- Carries one folding arm of a drone at a corner of its body. Four per craft, 240 a year, outdoors.
- Datum: x outward from the body's centre, z from midway between the body's plates.
- Plates: inner faces at z = ±18; M3 screws from above and below at x = 97 and 127, y = ±13. The lower plate ends at x = 137.3.
- Arm socket: 20 wide over its bush flanges, on a 4 mm fitted screw at x = 146, z = -13. Raised, its back stands at x = 141; it folds down 91.5°, and its underside, 5 from the pivot, then faces inward.
- Drag pad on the +y side: 12 across, 1 thick, on a 6 mm stem that slides outward, with 0.5 of float.
- Latch pin, 4 mm, crosswise at x = 135, z = 8; drops 4 to release. Two 3 mm springs, 20 long, lift it at y = ±13. Knobs start at y = ±16.5.
- A catch 16 wide, fixed on the socket, reaches inward over the pin.
- Three leads with a 10 × 5 plug pass 10.5 above the pivot.
- Load: 36 N upward at x = 350.

The block is a fork with a bridge across it, milled from 7075-T6 bar. The pivot's bores, 4 mm in one cheek and 6 mm in the other for the pad's stem, are reamed in one setting, so they line up.

- **Stop.** Thrust turns the socket against the bridge with 36 × 204 = 7.3 N m. The face is relieved by 0.3 between z = -16 and 3, so contact is on a bar 16 to 20 above the pivot: about 410 N, some 6 MPa.
- **Folded stop.** A lip reaches down to z = -19.8 beyond the lower plate's edge, and the folded socket rests on metal there.
- **Fork.** It is 20 wide, with 1.5 more on one side for the pad and its float. Above the pivot it opens to 27 as a funnel for the flanges.
- **Latch.** Upright slots 4.1 × 8 guide the pin and end its 4 mm travel. The springs go in from below, behind grub screws.
- **Leads.** A 14 × 9 slot through the bridge leaves room for a liner round the plug.
- **Mass.** Windows in the sides and floor lighten it.

The model, in CadQuery:

```python
"""Hinge block. A fork between the body's plates. Thrust presses the socket on the bar of its bridge."""

import cadquery as cq

M3 = 3
M3_DEPTH = 7.5
M3_DRILL, M3_DRILLED, LEAD_IN = 2.5, 9.5, 0.5
BODY_GAP = 36
PIVOT_X, PIVOT_Z, PIVOT_D, KNUCKLE = 146, -13, 4, 5
BLOCK_X, BLOCK_END, BLOCK_W, FORK_W, BLOCK_FLOOR = 93, 151, 32, 20, 1.5
BLOCK_SCREWS = [(x, y) for x in (97, 127) for y in (-13, 13)]
BLOCK_WINDOW_AT, BLOCK_WINDOW, BLOCK_ROUND, BLOCK_CHAMFER = (112, 0.5), (24, 31), 4.5, 3
BLOCK_WAIST_X, BLOCK_WAIST, FLOOR_WINDOW_X, FLOOR_WINDOW = 113.5, (35, 13), 115, (32, 18)  # for lightness
EAR_T, EAR_Z, EAR_FOOT, EAR_ROUND = 2.5, 1, (7, -10), 6.5  # the fork widens above the pivot
BRIDGE_X, BRIDGE_TOP, BRIDGE_ROUND = 138, 7, 6.5
STOP_X, STOP_RELIEF, RELIEF_Z, RELIEF_H, RELIEF_ROUND = PIVOT_X - KNUCKLE, 0.3, -6.5, 19, 3.5
LIP_X = 137.5
LIP_Z = -19.8
WIRE_Z, WIRE_SLOT, WIRE_ROUND = -2.5, (14, 9), 3.5  # the leads fold round the pivot at a radius of 10.5
DRAG_T = 1
DRAG_STEM = 6
DRAG_FLOAT = 0.5
DRAG_CHEEK = FORK_W / 2 + DRAG_T + DRAG_FLOAT
LATCH_X = 135
LATCH_Z = 8
LATCH_D = 4
LATCH_SLOT = 4.1
LATCH_TRAVEL = 4
LATCH_SLOT_Z, LATCH_SLOT_L = LATCH_Z - LATCH_TRAVEL / 2, LATCH_D + LATCH_TRAVEL
SPRING_HOLE = 3.3
SPRING_Y = 13
GRUB_D = 4
GRUB_THREAD = 5.5


def rounded_rect(width, height, radius):
    return cq.Sketch().rect(width, height).vertices().fillet(radius)


def wire_slot(less=0):
    """The leads' way through bridge and socket, wide enough for an XT30 plug when lined."""
    return rounded_rect(WIRE_SLOT[0] - 2 * less, WIRE_SLOT[1] - 2 * less, WIRE_ROUND - less)


def fork_mouth():
    """The fork above the pivot, seen along the arm: a funnel for the socket's flanges."""
    wide = BLOCK_W / 2 - EAR_T
    flank = [EAR_FOOT, (wide, EAR_Z), (wide, BODY_GAP)]
    outline = [*flank, *[(-y, z) for y, z in flank[::-1]], EAR_FOOT]
    return cq.Sketch().polygon(outline).vertices(">>Y[1]").fillet(EAR_ROUND)


top = BODY_GAP / 2
fork = (
    cq.Workplane("XZ")
    .polyline([(BLOCK_X, -top), (LIP_X, -top), (LIP_X, LIP_Z), (BLOCK_END, LIP_Z), (BLOCK_END, top), (BLOCK_X, top)])
    .close()
    .extrude(BLOCK_W / 2, both=True)
    .edges("|Y")
    .edges(">X")
    .chamfer(BLOCK_CHAMFER)
)

# cable channel
fork = fork.cut(
    cq.Workplane("XY", origin=(BLOCK_X, 0, BLOCK_FLOOR - top))
    .placeSketch(rounded_rect(2 * (BRIDGE_X - BLOCK_X), FORK_W, BRIDGE_ROUND))
    .extrude(BODY_GAP)
)
# room for the catch
fork = fork.cut(
    cq.Workplane("XY", origin=(BLOCK_X, 0, BRIDGE_TOP))
    .box(BLOCK_END - BLOCK_X, FORK_W, top, centered=(False, True, False))
)
# the fork, wider on one side by the drag pad
fork = fork.cut(
    cq.Workplane("XY", origin=(STOP_X, -FORK_W / 2, 0))
    .box(BLOCK_END - STOP_X, FORK_W / 2 + DRAG_CHEEK, 2 * BODY_GAP, centered=(False, False, True))
)
fork = fork.cut(
    cq.Workplane("YZ", origin=(STOP_X, 0, 0)).placeSketch(fork_mouth()).extrude(BLOCK_END - STOP_X)
)
fork = fork.cut(
    cq.Workplane("XY", origin=(FLOOR_WINDOW_X, 0, -top))
    .placeSketch(rounded_rect(*FLOOR_WINDOW, BRIDGE_ROUND))
    .extrude(BLOCK_FLOOR)
)
# breaks the upper edges inward of the fork
fork = fork.cut(
    cq.Workplane("YZ", origin=(BLOCK_X, 0, top))
    .polyline([
        (-FORK_W / 2, -LEAD_IN),
        (FORK_W / 2, -LEAD_IN),
        (FORK_W / 2 + LEAD_IN, 0),
        (-FORK_W / 2 - LEAD_IN, 0),
    ])
    .close()
    .extrude(BLOCK_END - BLOCK_X)
)
# the knuckle turns clear between the two stops
fork = fork.cut(
    cq.Workplane("YZ", origin=(STOP_X, 0, RELIEF_Z))
    .placeSketch(rounded_rect(FORK_W, RELIEF_H, RELIEF_ROUND))
    .extrude(-STOP_RELIEF)
)
fork = fork.cut(
    cq.Workplane("YZ", origin=(STOP_X, 0, WIRE_Z))
    .placeSketch(wire_slot())
    .extrude(BRIDGE_X - BRIDGE_ROUND - STOP_X)
)

window = (
    cq.Workplane("XZ", origin=(BLOCK_WINDOW_AT[0], 0, BLOCK_WINDOW_AT[1]))
    .placeSketch(rounded_rect(*BLOCK_WINDOW, BLOCK_ROUND))
    .extrude(BLOCK_W, both=True)
)
waist = (
    cq.Workplane("XZ", origin=(BLOCK_WAIST_X, 0, 0))
    .placeSketch(rounded_rect(*BLOCK_WAIST, BLOCK_ROUND))
    .extrude(BLOCK_W, both=True)
)
latch_slot = (
    cq.Workplane("XZ", origin=(LATCH_X, 0, LATCH_SLOT_Z))
    .slot2D(LATCH_SLOT_L, LATCH_SLOT, 90)
    .extrude(BLOCK_W, both=True)
)
pivot = (
    cq.Workplane("XZ", origin=(PIVOT_X, 0, PIVOT_Z))
    .circle(PIVOT_D / 2)
    .extrude(BLOCK_W, both=True)
)
drag_stem = cq.Workplane("XZ", origin=(PIVOT_X, 0, PIVOT_Z)).circle(DRAG_STEM / 2).extrude(-BLOCK_W)
fork = fork.cut(window).cut(waist).cut(latch_slot).cut(pivot).cut(drag_stem)

# the springs go in from below, behind grub screws
spring_points = [(LATCH_X, SPRING_Y), (LATCH_X, -SPRING_Y)]
springs = (
    cq.Workplane("XY", origin=(0, 0, -top))
    .pushPoints(spring_points)
    .circle(SPRING_HOLE / 2)
    .extrude(top + LATCH_SLOT_Z)
)
grubs = (
    cq.Workplane("XY", origin=(0, 0, -top))
    .pushPoints(spring_points)
    .circle(GRUB_D / 2)
    .extrude(GRUB_THREAD)
)
fork = fork.cut(springs).cut(grubs)

threads = (
    cq.Workplane("XY", origin=(0, 0, top))
    .pushPoints(BLOCK_SCREWS)
    .circle(M3 / 2)
    .extrude(-M3_DEPTH)
)
drills = (
    cq.Workplane("XY", origin=(0, 0, top))
    .pushPoints(BLOCK_SCREWS)
    .circle(M3_DRILL / 2)
    .extrude(-M3_DRILLED)
)
screws = threads.union(drills)
fork = fork.cut(screws).cut(screws.mirror("XY"))

result = fork
```
